- Holds battery, computer, controller and camera in a dry round hull. With the hull tube off for service it hangs from one end only.
- Datum: the face of the wall that holds it; x to starboard, heights from the hull's axis.
- Wall: M3 threads at x = ±45, 4 mm above the axis.
- Ribs of 113 mm bore stand 51 and 251 mm out and meet the tray 9 mm below the axis. Screws: x = ±44, 59 and 243 mm out. The end cap begins at 256 mm.
- Below: a 0.8 kg pack, 74 × 38 × 138 mm, centred 144 mm out. Two straps fix at x = ±46, 106 and 182 mm out; four end buffers at x = ±24.7, 71 and 217 mm out. A camera sits at 231 mm, on screws at x = ±10.
- Above: a controller board on 69 × 57 mm points, centred at 91 mm, and a computer on 49 × 58 mm points, 133 and 191 mm out.
- The controller's USB socket faces port, 98 mm out, on a board whose top is 0.6 mm above the axis, and must be reachable.
- Two a year.

With the tube off, the pack hangs 144 mm from the wall. A flat 2 mm sheet would sag about 3 mm at its outer end under the pack alone. Both sides are therefore bent up 14 mm, which makes the section some 35 times as stiff for little mass. The tray is 110 mm wide, and its raised edges still pass inside the 113 mm ribs.

The sides start 12 mm from the wall, so that their bends do not run into the flange's bend. That flat neck, 100 mm wide, is the weakest section. The pack alone puts 7.8 N × 144 mm = 1.12 N m on it. The tray's own 1.9 N at 120 mm adds 0.23 N m, and the ribs, computer, controller, camera and small parts about 0.3 N m. That makes 1.65 N m / 67 mm³ = 25 MPa, against a yield strength of about 160 MPa.

The sheet is 5052-H32, laser-cut and bent, 254 mm long. A 16 mm notch in the port side opens the way to the USB socket. Boards and straps use self-clinching standoffs and nuts in drilled 4.2 mm holes. The buffers and the camera are screwed through plain holes, with an 8 mm hole for the camera's lead.

The model, in OpenSCAD:

```openscad
/* Bow tray. The flange lies on the wall at y = 0, and y runs outward; the underside is z = 0, 9 mm below the hull's axis. */

$fn = 96;
eps = 0.01;

SIDES = [-1, 1];
CLEAR_3 = 3.4;  // clearance hole
BOW_TUBE_L = 250;
SPIGOT_L = 20;
RING_L = 60;
WEB_T = 8;
TRAY_T = 2;
TRAY_W = 110;
TRAY_FLANGE = 27;
TRAY_R = 2;
CORNER_R = 6;
TRAY_L = RING_L / 2 + BOW_TUBE_L - SPIGOT_L - 2 - WEB_T / 2;
TRAY_HOLE = [45, 13];  // across, and up the flange
// the bow tray's sides are bent up, to carry the battery while the tube is off
TRAY_NECK_W = 100;
TRAY_NECK_L = 12;
TRAY_SIDE = 14;
TRAY_SIDE_CORNER = 3;
RIB_T = 6;
RIB_SCREW_X = 44;
RIB_SCREW_Y = 8;
RIB_FIRST = 51;
RIB_YS = [[RIB_FIRST, 1], [TRAY_L - RIB_T / 2, -1]];
STANDOFF_D = 4.2;
CONTROL_SIZE = [78, 66];
CONTROL_Y = 91;
PCB_INSET = 4.5;
// the microcontroller's USB socket, from the middle of its board, is reached through a notch in the tray's port side
USB_Y = 7;
USB_NOTCH_W = 16;
USB_SILL = 7;
COMPUTER_Y = 172;
COMPUTER_HOLES = [for (x = [-24.5, 24.5], y = [-39, 19]) [x, y]];
CAMERA_Y = 231;
CAMERA_HOLE = 10;
CAMERA_LEAD_HOLE = 8;
BATTERY_W = 74;
BATTERY_L = 138;
BATTERY_Y = 144;
BUFFER_D = 8;
STRAP_HOLE = 46;
STRAP_YS = [BATTERY_Y - 38, BATTERY_Y + 38];

RIB_HOLES = [for (rib = RIB_YS, x = SIDES) [x * RIB_SCREW_X, rib[0] + rib[1] * RIB_SCREW_Y]];
CONTROL_POSTS = [for (x = SIDES, y = SIDES)
    [x * (CONTROL_SIZE[0] / 2 - PCB_INSET), CONTROL_Y + y * (CONTROL_SIZE[1] / 2 - PCB_INSET)]];
COMPUTER_POSTS = [for (p = COMPUTER_HOLES) [p[0], COMPUTER_Y + p[1]]];
STRAP_HOLES = [for (y = STRAP_YS, x = SIDES) [x * STRAP_HOLE, y]];
BATTERY_STOPS = [for (x = SIDES, y = SIDES) [x * BATTERY_W / 3, BATTERY_Y + y * (BATTERY_L + BUFFER_D) / 2]];
CAMERA_HOLES = [for (x = SIDES) [x * CAMERA_HOLE, CAMERA_Y]];


function arc(centre, r, from, to, steps = $fn / 4) =
    [for (i = [0:steps]) let (a = from + (to - from) * i / steps) centre + r * [cos(a), sin(a)]];

// A w x h rectangle from the origin, with its top corners rounded.
module round_top(w, h, r) {
    hull() {
        square([w, h - r]);
        for (x = [r, w - r])
            translate([x, h - r]) circle(r);
    }
}

// Holes down through the tray's floor.
module bores(d, places) {
    for (p = places)
        translate([p[0], p[1], -eps]) cylinder(d = d, h = TRAY_T + 2 * eps);
}

// The bow tray's section, with its sides bent up.
module channel_section() {
    half = TRAY_W / 2;
    bend = [half - TRAY_R - TRAY_T, TRAY_R + TRAY_T];
    side = concat(
        arc(bend, TRAY_R + TRAY_T, 270, 360),
        [[half, TRAY_SIDE], [half - TRAY_T, TRAY_SIDE]],
        arc(bend, TRAY_R, 360, 270)
    );
    polygon(concat(side, [for (i = [len(side) - 1:-1:0]) [-side[i][0], side[i][1]]]));
}

module tray_channel() {
    length = TRAY_L - TRAY_NECK_L;
    difference() {
        intersection() {
            translate([0, TRAY_L, 0]) rotate([90, 0, 0])
                linear_extrude(length) channel_section();
            translate([-TRAY_W / 2 - 1, TRAY_NECK_L, 0]) rotate([90, 0, 90])
                linear_extrude(TRAY_W + 2) round_top(length, TRAY_SIDE, TRAY_SIDE_CORNER);
        }
        translate([-TRAY_W / 2 - TRAY_T, CONTROL_Y + USB_Y - USB_NOTCH_W / 2, USB_SILL])
            cube([2 * TRAY_T + eps, USB_NOTCH_W, TRAY_SIDE]);
    }
}

// The floor and the wall flange, as wide as the neck.
module flanged_sheet() {
    bend = [TRAY_R + TRAY_T, TRAY_R + TRAY_T];
    intersection() {
        rotate([90, 0, 90])
            linear_extrude(TRAY_NECK_W, center = true)
                polygon(concat(
                    arc(bend, TRAY_R + TRAY_T, 180, 270),
                    [[TRAY_L, 0], [TRAY_L, TRAY_T]],
                    arc(bend, TRAY_R, 270, 180),
                    [[TRAY_T, TRAY_FLANGE], [0, TRAY_FLANGE]]
                ));
        translate([-TRAY_NECK_W / 2, TRAY_L + 1, 0]) rotate([90, 0, 0])
            linear_extrude(TRAY_L + 2) round_top(TRAY_NECK_W, TRAY_FLANGE, CORNER_R);
    }
}

difference() {
    union() {
        flanged_sheet();
        tray_channel();
    }
    bores(CLEAR_3, concat(RIB_HOLES, CAMERA_HOLES, BATTERY_STOPS));
    bores(CAMERA_LEAD_HOLE, [[0, CAMERA_Y]]);
    bores(STANDOFF_D, concat(CONTROL_POSTS, COMPUTER_POSTS, STRAP_HOLES));
    // wall screws
    for (x = SIDES)
        translate([x * TRAY_HOLE[0], TRAY_T + eps, TRAY_HOLE[1]]) rotate([90, 0, 0])
            cylinder(d = CLEAR_3, h = TRAY_T + 2 * eps);
}
```
